Design the bulkhead that takes a drone's landing loads from the main gear up into the pod's two longerons. It also separates the fuel bay from the electrical bay behind. Datum: pod centreline and ground; y sideways, z up.

- Longerons, 20 × 40 mm: y ±125, z 465.
- Rails, 20 mm square: y ±60, z 355.
- Gear bearers at y ±60: rolled plates of 12 mm, up to 12.6 mm thick, with an upward seat at z 286 and M6 threads facing the bulkhead at z 300 and 332.
- Cable grommets for 34 mm holes: y ±160, z 431. Hose grommet for a 14 mm hole: y 142, z 350.
- Hull: 1.8 mm wall, about 405 mm wide outside, keel at z 264. The wing's underside passes at z 494.

A hard landing pushes each bearer up against the bulkhead with 3.2 kN. Yearly need: 40.

A flat sheet that ties bearers, rails and longerons together carries this load in its own plane. Laser-cut 6061 at 3 mm does it.

The frame stands on the bearers instead of hanging on their screws. Each slot is open at the keel and ends on the seat at z 286, so 3.2 kN presses on 12 × 3 mm: 89 MPa. The M6 screws then only hold the frame against the bearer. In a landing on one wheel the gear draws the far bearer down, and its screws carry that pull. A slot 12.7 mm wide takes the thickest plate as rolled.

At the longeron the same force bears on 20 × 3 mm, 53 MPa. Longeron and rail windows have 0.2 mm of play for glue. The outline follows the hull with a 0.1 mm glue line. The top stops at z 490, just under the wing, and leaves 5 mm of metal over the longerons. Apart from the structure and its screws, only cables and a hose pass through the wall. But the bare sheet would stop most splashed fuel, not vapour, which a spark in the electrical bay could light. A slit of 4 mm would stay open under the wing across the whole pod, cables and hose don't fill their grommets, and the rails are tubes that end open at the wall. The bearers leave up to 0.7 mm of their slots open at the keel, just where vapour gathers. So the top edge carries a closed-cell nitrile foam channel, 6 mm high over the edge and with legs of 4 mm, which the wing squeezes. The cables fill only a quarter of their grommets, too little for sealant alone to bridge the rest, so nitrile foam is packed in round them and covered with fluorosilicone sealant. The same sealant closes the hose's grommet and the gaps round the bearers in wall and hull, and a polyamide plug is bonded into each rail's end. A way over the wing remains, but petrol vapour sinks, toward the vents in the fuel bay's keel.

The model, in CadQuery:

```python
"""Gear frame. Stands on the gear's bearers and leads their load up into the longerons. It walls the fuel off from the electrical bay.

The solid lies flat: its x is the pod's y, its y the height over the ground, and its thickness runs forward along its z.
"""

import math
import cadquery as cq

POD_WALL = 1.8
BOND = 0.2  # play of a glued seat
GLUE = 0.1
DRAFT = 4
CLEAR = {3: 3.4, 4: 4.5, 5: 5.5, 6: 6.6, 8: 8.5}  # clearance holes
PORT, STARBOARD = 1, -1
SIDES = (STARBOARD, PORT)
POD = [(-355, 145, 490, 320, 596, 3), (-320, 166, 490, 288, 615, 3), (-260, 182, 490, 274, 632, 3),
       (-120, 198, 492, 266, 650, 3), (100, 208, 510, 262, 663, 3), (330, 210, 527, 263, 670, 3),
       (490, 210, 534, 270, 675, 2.9), (610, 210, 537, 287, 690, 2.8), (730, 210, 540, 299, 721, 2.7),
       (850, 210, 541, 306, 758, 2.6), (960, 210, 541, 309, 789, 2.5), (1080, 207, 539, 313, 807, 2.4),
       (1200, 197, 533, 322, 795, 2.3), (1300, 181, 525, 334, 769, 2.2), (1400, 155, 513, 348, 724, 2.1),
       (1500, 118, 494, 371, 655, 2), (1600, 66, 475, 405, 553, 2), (1660, 21, 464, 443, 485, 2)]
HULL = tuple((x, half, chine, keel, n) for x, half, chine, keel, crown, n in POD)
BOX = 20
LONGERON = 40
LONGERON_Y, LONGERON_Z, RAIL_Y, RAIL_Z = 125, 465, 60, 355
GEAR_FRAME_X, GEAR_FRAME, GEAR_FRAME_TOP, FEED_WAY = -26, 3, 490, (142, 350)  # the top leaves room for a foam channel under the wing
LOOM_Y, LOOM_Z, LOOM_HOLE = 160, 431, 34  # way for the power cables along each side of the hull
FIREWALL_WAY = 14
BEARER = 12
BEARER_SEAT = 286
BEARER_SLOT = BEARER + 0.7  # in the gear frame; it takes the thickest plate as rolled
BEARER_SCREWS_Z = (300, 332)


def blend(rows, x):
    """The sizes at x, on smooth curves through the rows that never overshoot them."""
    def rate(k, i):
        k = min(max(k, 0), len(rows) - 2)
        return (rows[k + 1][i] - rows[k][i]) / (rows[k + 1][0] - rows[k][0])

    def slope(k, i):
        before, after = rate(k - 1, i), rate(k, i)
        return 2 * before * after / (before + after) if before * after > 0 else 0

    k = min(max(sum(row[0] <= x for row in rows) - 1, 0), len(rows) - 2)
    a, b = rows[k], rows[k + 1]
    step = b[0] - a[0]
    t = (x - a[0]) / step
    return [a[i] + (b[i] - a[i]) * t * t * (3 - 2 * t) + step * t * (1 - t) * ((1 - t) * slope(k, i) - t * slope(k + 1, i))
            for i in range(1, len(a))]


def skin_point(rows, x, angle):
    """A point on a half body; angle runs from 0 at the port rim to 180 at the starboard rim."""
    half, rim, crown, n = blend(rows, x)
    across, up = math.cos(math.radians(angle)), math.sin(math.radians(angle))
    reach = (abs(across) ** n + max(up, 0) ** n) ** (-1 / n)
    lean = math.tan(math.radians(DRAFT)) * abs(crown - rim)
    return cq.Vector(x, (half - lean * reach * up * (1 - max(up, 0))) * reach * across, rim + (crown - rim) * reach * up)


def skin_normal(rows, x, angle):
    along = skin_point(rows, x + 0.1, angle) - skin_point(rows, x - 0.1, angle)
    around = skin_point(rows, x, angle + 0.1) - skin_point(rows, x, angle - 0.1)
    return around.cross(along).normalized() * math.copysign(1, rows[0][3] - rows[0][2])


def under_skin(rows, x, angle, depth):
    """The point of the section at x that lies so deep under the skin."""
    normal = skin_normal(rows, x, angle)
    return skin_point(rows, x, angle) - cq.Vector(0, normal.y, normal.z) * (depth / (1 - normal.x ** 2))


LONGERONS = [(side * LONGERON_Y, LONGERON_Z) for side in SIDES]
RAILS = [(side * RAIL_Y, RAIL_Z) for side in SIDES]
LOOMS = [(side * LOOM_Y, LOOM_Z) for side in SIDES]


def hull_section(x, thick):
    """The outline of a frame that stands from x to x + thick, a glue line inside the hull."""
    middle = cq.Vector(0, blend(HULL, x)[1], 0)
    points = []
    for angle in range(0, 181, 10):
        faces = [under_skin(HULL, at, angle, POD_WALL + GLUE) for at in (x, x + thick)]
        points.append(min((cq.Vector(p.y, p.z, 0) for p in faces), key=lambda p: (p - middle).Length))
    return cq.Workplane("XY").spline(points[::-1], parameters=list(range(len(points)))).close()


BEARER_SCREWS = [(y, z) for y, _ in RAILS for z in BEARER_SCREWS_Z]

bulkhead = (
    hull_section(GEAR_FRAME_X, GEAR_FRAME)
    .extrude(GEAR_FRAME)
    .pushPoints([(0, GEAR_FRAME_TOP + 50)]).rect(500, 100)
    .cutBlind(GEAR_FRAME)
    .pushPoints(LONGERONS).rect(BOX + BOND, LONGERON + BOND)
    .cutBlind(GEAR_FRAME)
    .pushPoints(RAILS).rect(BOX + BOND, BOX + BOND)
    .cutBlind(GEAR_FRAME)
    .pushPoints([(y, BEARER_SEAT - 25) for y, _ in RAILS]).rect(BEARER_SLOT, 50)
    .cutBlind(GEAR_FRAME)
    .pushPoints(LOOMS).circle(LOOM_HOLE / 2)
    .cutBlind(GEAR_FRAME)
    .pushPoints([FEED_WAY]).circle(FIREWALL_WAY / 2)
    .cutBlind(GEAR_FRAME)
    .pushPoints(BEARER_SCREWS).circle(CLEAR[6] / 2)
    .cutBlind(GEAR_FRAME)
)

result = bulkhead
```
